Between a robot's shoulder and elbow, one long piece has to carry bending and keep the two joint axes parallel. It is bonded at each end into a socket of 84 mm bore, 29 mm deep; the socket floors are 271 mm apart. From each floor a 3 mm dowel stands up 5.5 mm, 40 mm from the axis, and both dowels lie on the same side. Four wires run through the middle. Peak bending is 207 N·m. Under the steady 120 N·m, this piece alone may lower the wrist, 818 mm from its near end, by no more than 0.5 mm. It is visible and gets handled in classrooms. The arm is built 2,000 times a year.

Stiffness decides here. A 6061 tube of 86 mm outside and 76.2 mm bore has a second moment of 1.03 × 10⁶ mm⁴. With 120 N·m along its whole length it bends by 120,000 × 271 / (69,000 × 1.03 × 10⁶) = 0.00046 rad. Counted from the tube's middle, 682 mm away, that lowers the wrist by 0.31 mm.

The bore is that of the stock tube and is left alone. Only the outside is turned, one half at a time. Each end is reduced to 83.9 mm over 29.1 mm, which gives the adhesive its gap and leaves a small shoulder just clear of the socket's mouth. The wall there is 3.85 mm, and 207 N·m stresses it to 207,000 / 18,500 = 11 MPa.

A 3.04 mm notch at each end takes the dowel. Both are milled in one set-up, because any angle between them would tilt the elbow axis against the shoulder's. Paint finishes the outside between the shoulders. The reduced ends are masked and stay bare: paint would fill their 0.05 mm gap, and the adhesive would hold only to the paint.

The model, in CadQuery:

```python
"""Upper tube. Z runs along it from the near socket's floor at z = 0, and the notches are on the -X side.

The collars are the sockets at its ends.
"""

import cadquery as cq

UPPER_ARM = 408
EDGE = 0.4  # lead-in chamfer on turned edges
SLIP = 0.04  # play of the dowel in its notch, added to the notch's width
BOND = 0.1  # play of a bonded seat
DOWEL = 3  # clocks each bonded tube end
PORT = 68.5  # the distance from the joint's axis to the socket's floor
UPPER_TUBE_D = 86
COLLAR_HEIGHT = 29
UPPER_TUBE_BORE = 76.2
UPPER_TUBE_SEAT = 84
COLLAR_DOWEL_PROUD = 5.5
UPPER_TUBE = UPPER_ARM - 2 * PORT

seat, shoulder = UPPER_TUBE_SEAT - BOND, COLLAR_HEIGHT + 0.1


def upper_tube_notches():
    """One at each end, in line, for the collars' dowels: they set the elbow's axis parallel to the shoulder's"""
    width = DOWEL + SLIP
    return (
        cq.Workplane("YZ", origin=(-UPPER_TUBE_D / 2, 0, 0))
        .pushPoints([(0, 0), (0, UPPER_TUBE)])
        .slot2D(2 * COLLAR_DOWEL_PROUD + width, width, 90)
        .extrude((UPPER_TUBE_D - UPPER_TUBE_BORE) / 2 + 0.1)
    )


# Full diameter between the shoulders
middle = (
    cq.Workplane("XY")
    .workplane(offset=shoulder)
    .circle(UPPER_TUBE_D / 2)
    .extrude(UPPER_TUBE - 2 * shoulder)
    .faces("<Z or >Z")
    .edges()
    .chamfer(EDGE)
)

# Bonded seats at both ends, and the bore
seats = cq.Workplane("XY").circle(seat / 2).extrude(UPPER_TUBE)
bore = cq.Workplane("XY").circle(UPPER_TUBE_BORE / 2).extrude(UPPER_TUBE)
piece = (
    seats.union(middle)
    .cut(bore)
    .faces("<Z or >Z")
    .edges()
    .chamfer(EDGE)
)

result = piece.cut(upper_tube_notches())
```
